Covers on a truck's body are held by M6 screws that enter from the side, and each screw needs something solid behind the cover. The same piece should serve all five places.

- Four places are under a horizontal shelf plate, with the screw's axis 15 mm below it. The fifth is on an upright wall, with the axis 10 mm from the wall.
- Two screws hold a hood: they reach 11 mm into the piece, and a rubber washer of 20 mm diameter must lie flat on its face round the screw. Three hold a steel hatch and reach 12 mm in.
- The screws are undone at every battery service, for ten years.
- 1,500 pieces a year.

A block does this with no bending and no loose nut. I saw it from 20 mm square S235 bar, 30 mm long, and tap one M6 hole right through the middle.

The 30 mm length puts the axis 15 mm below the shelf when the end sits against it, and the 20 mm width puts it 10 mm from the wall when a side does. So one block fits all five places, four of them without a jig for height. The 20 x 30 face also carries the whole rubber washer.

With 11 to 12 mm of screw in steel, the thread holds on nearly two diameters, which stands up to repeated service. The hole is tapped once the block is in the welded chassis, so heat can't spoil the thread, and because it goes through, chips fall out at the back.

The model, in CadQuery:

```python
"""Hood anchor."""

import cadquery as cq

ANCHOR, ANCHOR_H = 20, 30


def make_hood_anchor():
    """Takes a screw of the hood or of the battery's hatch."""
    return (
        cq.Workplane("XZ")
        .box(ANCHOR, ANCHOR_H, ANCHOR)
        .circle(6 / 2)
        .cutThruAll()
    )


result = make_hood_anchor()
```
